A tube-launched quadcopter needs a closed tail for the launcher to push on. Heights count from the tail plane.

- The launcher pushes with up to 140 N; the tube's bore is 126 mm.
- The shell stands on this part at height 20. It is 120 mm outside and 114 mm inside. A key inside it, 4 mm wide and 1.5 mm deep, sits at 110° from X, from 20 to 26.
- The shell carries its load in four pillars on X and Y, 29 mm wide inside. Between them are windows, whose lowest points are at 28.
- The two parts are joined for good and must line up by themselves.
- A compass, 14 × 11 mm, lies flat on the floor, centred at x 30, y 14.
- Rain comes in at the windows and must run out of every part of the floor.
- 20 a year.

This is a shallow cup, printed in PETG on its own floor. The step under the spigot is sloped, so nothing needs support.

The floor is 1.6 mm thick and would flex under the launcher alone. Two crossed ribs, 2 mm wide and reaching height 8, run along X and Y and lead the push to the pillars.

A spigot of 113.6 mm enters the shell with 0.2 mm of play all round. It stops at 26, below the windows. Only four tongues, 22 mm wide, go on to 42 behind the pillars, where they add glue area without showing in a window. A 4.4 mm notch takes the shell's key, so the band fits in one position.

The ribs divide the floor into quarters, and each quarter has its own 3 mm drain, 50 mm from the axis. The compass lies clear of ribs and drains.

CAD program (CadQuery, mm):

```python
"""Tail band."""

import cadquery as cq

HULL_R, WALL = 60, 3
TAIL_H = 20
FIT = 0.2
FLOOR_T, SPIGOT_T, SPIGOT_Z = 1.6, 2, 26  # the launcher pushes on the floor
DRAIN_R, DRAIN_D = 50, 3  # rain that comes in at the windows leaves each quarter of the floor
TONGUE_W, TONGUE_Z = 22, 42
KEY_W, KEY_ANGLE = 4, 110  # clocks the tail band
ARM_ANGLES = (45, 135, 225, 315)

bore = HULL_R - WALL
out, inside = bore - FIT, bore - FIT - SPIGOT_T

band = (
    cq.Workplane("XZ")
    .polyline([
        (0, 0), (HULL_R - 0.4, 0), (HULL_R, 0.4), (HULL_R, TAIL_H - 0.3), (HULL_R - 0.3, TAIL_H), (out, TAIL_H), (out, TONGUE_Z - 0.6), (out - 0.6, TONGUE_Z),
        (inside, TONGUE_Z), (inside, TAIL_H - 2), (bore, TAIL_H - 5), (bore, FLOOR_T + 2), (bore - 2, FLOOR_T), (0, FLOOR_T),
    ])
    .close()
    .revolve(360, (0, 0), (0, 1))
)

# four tongues stand on inside the pillars
gaps = (
    cq.Workplane("XY", origin=(0, 0, SPIGOT_Z))
    .rarray(HULL_R + TONGUE_W, HULL_R + TONGUE_W, 2, 2)
    .rect(HULL_R, HULL_R)
    .extrude(TONGUE_Z)
)
keyway = (
    cq.Workplane("XY")
    .box(6, KEY_W + 2 * FIT, TAIL_H, centered=(True, True, False))
    .translate((bore, 0, TAIL_H))
    .rotate((0, 0, 0), (0, 0, 1), KEY_ANGLE)
)
band = band.cut(gaps).cut(keyway)

# ribs lead the launch push to the pillars
rib = cq.Workplane("XY").box(2 * bore + 1, 2, 8, centered=(True, True, False))
band = band.union(rib).union(rib.rotate((0, 0, 0), (0, 0, 1), 90))

drains = (
    cq.Workplane("XY")
    .polarArray(DRAIN_R, ARM_ANGLES[0], 360, 4)
    .circle(DRAIN_D / 2)
    .extrude(TAIL_H)
)

result = band.cut(drains)
```
